- Holds a small servo motor inside a robot's elbow and lets its belt be tensioned.
- Datum: the motor's axis and flange face; "up" points away from the driven pulley.
- Motor: 35 mm square flange, 22 mm pilot 2 mm high, four M3 threads on a 27 mm square.
- The plate hangs on two fixed uprights, 10 mm wide, centred 24.5 mm either side of the axis, with their front faces level with the flange face. Each has a vertical slot for an M3 screw, centred 17 mm up, with 1 mm of travel each way. The uprights stand on ledges 7 mm above the axis and end at 22 mm.
- The motor's pulley begins 7 mm in front of the flange face.
- Belt load: up to 70 N downward, 11 mm in front of the flange face.
- Dry, greasy air. 30 a year.

A flat plate does everything here, so it is laser cut from 3 mm mild steel, tapped and zinc plated. With button heads on it, it takes 4.7 mm of the 7 mm in front of the motor.

The body is as wide as the motor, 35 mm. Two wings, 59 mm over their tips and 12 mm high, reach the uprights. Their lower edges stay 3 mm above the ledges, so the plate can drop its 1 mm and still hang free.

The slots are in the uprights, so the wings have plain M3 threads, six turns each in 3 mm. The screws go in from the uprights' side and need no nuts.

The belt bends the plate with 70×11 = 770 N mm. Beside the 22.3 mm pilot hole 12.7 mm of width is left: 770/(12.7×3²/6) = 40 MPa, far below the steel's 235.

CAD program (CadQuery, mm):

```python
"""J4 motor plate."""

import math
import cadquery as cq

ELBOW_RISE = 10
CLEAR = {2: 2.4, 2.5: 2.9, 3: 3.4, 4: 4.5, 5: 5.5, 6: 6.6, 8: 9, 12: 13.5}

MOTOR_SQUARE = 35
MOTOR_PILOT = 22
MOTOR_PITCH = 13.5
MOTOR_SCREW = 3
MOTOR_PLATE = 3
BELT_TRAVEL = 1
BELT_PITCH = 3
J4_DRIVEN, J4_DRIVER, J4_TEETH = 36, 30, 71


def pitch_radius(teeth):
    return teeth * BELT_PITCH / (2 * math.pi)


def belt_span(driven, driver, teeth):
    """The distance between the pulleys."""
    r1, r2, span = pitch_radius(driven), pitch_radius(driver), 80
    for _ in range(20):
        slant = math.asin((r1 - r2) / span)
        span = (teeth * BELT_PITCH - r1 * (math.pi + 2 * slant) - r2 * (math.pi - 2 * slant)) / (2 * math.cos(slant))
    return span


ANGLE_WIDE = 10
ANGLE_LEG = 15
ANGLE_SLOT = 10

ELBOW_RIM = 74
J4_LEDGE = ELBOW_RIM - ELBOW_RISE - belt_span(J4_DRIVEN, J4_DRIVER, J4_TEETH)

half = MOTOR_SQUARE / 2
wing_reach = half + 2 + ANGLE_WIDE / 2
end = wing_reach + ANGLE_WIDE / 2
low = J4_LEDGE + 2 + BELT_TRAVEL
top = max(half, J4_LEDGE + ANGLE_LEG)

# Each corner with its radius
side = [(half, -half, 4), (half, low, 1), (end, low, 2), (end, top, 4)]
outline = side + [(-u, v, r) for u, v, r in side[::-1]]

plate = cq.Workplane("XY").polyline([(u, v) for u, v, r in outline]).close().extrude(MOTOR_PLATE)
for u, v, r in outline:
    plate = plate.edges("|Z").edges(cq.selectors.NearestToPointSelector((u, v, MOTOR_PLATE / 2))).fillet(r)

plate = (
    plate.faces(">Z")
    .workplane(origin=(0, 0, MOTOR_PLATE))
    .hole(MOTOR_PILOT + 0.3)
    .pushPoints([(i * MOTOR_PITCH, j * MOTOR_PITCH) for i in (-1, 1) for j in (-1, 1)])
    .hole(CLEAR[MOTOR_SCREW])
    .pushPoints([(i * wing_reach, J4_LEDGE + ANGLE_SLOT) for i in (-1, 1)])
    .hole(3)
)

result = plate
```
